Scrap trays roll on the floor under a laser cutting machine, one in from each long side. This guide steers both trays of a bay along one edge.

- Heights are from the floor, distances from the machine's centreline.
- Tray lips are at height 87. The guiding face stands 3 mm clear of them.
- It can be welded to the frame's sills, underside at height 130, from 860 to 1010 on each side, and to tray covers at the same height, from 118 to 782.
- Foot plates, underside at height 110, begin 860 out and as little as 11 mm behind the guiding face.
- The machine's skirt has an inner lip at 1100.
- A tray may arrive 20 mm off line, pushed by hand; a knock of 300 N must not bend the guide.
- Slag and dirt lie on the floor.
- 1200 a year.

The tray's lip needs only a smooth edge beside it, so the guide is an upright strip, 58 mm high and 4 mm thick. It hangs from height 130 down to 72. That covers the lip by 15 mm and leaves the floor free for sweeping. One strip of 2040 mm runs right across the machine and serves both trays.

Each end is flared outward by 25 mm over 55 mm of length, enough to catch a tray that is 20 mm off. The flares end 1075 mm from the centreline, inside the skirt's lip. They are only 34 mm high, up to height 106, because they must pass under the foot plates at 110.

A tray 20 mm off line meets the flare about 41 mm from its bend. There a 300 N knock gives 300 x 41 / 91 mm³ = 135 MPa, which S235 stands.

Laser cutting and two bends in S235 make it. It is welded in and painted with the frame.

The part in CadQuery (millimetres):

```python
"""Tray runner. Steers the scrap trays in by their lips, from a flared mouth behind each skirt.
Here z = 0 is its lower edge, 72 above the floor, and x = 0 is its guiding face."""

import math
import cadquery as cq

SILL_Z = 130
RUNNER_Z, RUNNER_T, RUNNER_HALF, RUNNER_FLARE = 72, 4, 1020, (25, 55, 34)  # flare: out, long, high

out, length, height = RUNNER_FLARE
angle = math.atan2(out, length)
inner, outer = RUNNER_T, 2 * RUNNER_T  # bend radii
straight = RUNNER_HALF - outer * math.tan(angle / 2)  # half length of the strip, up to the bends


def on_bend(radius, turn):
    """A point of the bend in plan, after the given turn from the strip."""
    return outer - radius * math.cos(turn), straight + radius * math.sin(turn)


strip = cq.Workplane("XY").box(RUNNER_T, 2 * straight, SILL_Z - RUNNER_Z, centered=(False, True, False))

tip = (out, RUNNER_HALF + length)
flare = (
    cq.Workplane("XY")
    .moveTo(0, straight)
    .threePointArc(on_bend(outer, angle / 2), on_bend(outer, angle))
    .lineTo(*tip)
    .lineTo(tip[0] + RUNNER_T * math.cos(angle), tip[1] - RUNNER_T * math.sin(angle))
    .lineTo(*on_bend(inner, angle))
    .threePointArc(on_bend(inner, angle / 2), on_bend(inner, 0))
    .close()
    .extrude(height)
)

result = strip.union(flare).union(flare.mirror("XZ"))
```
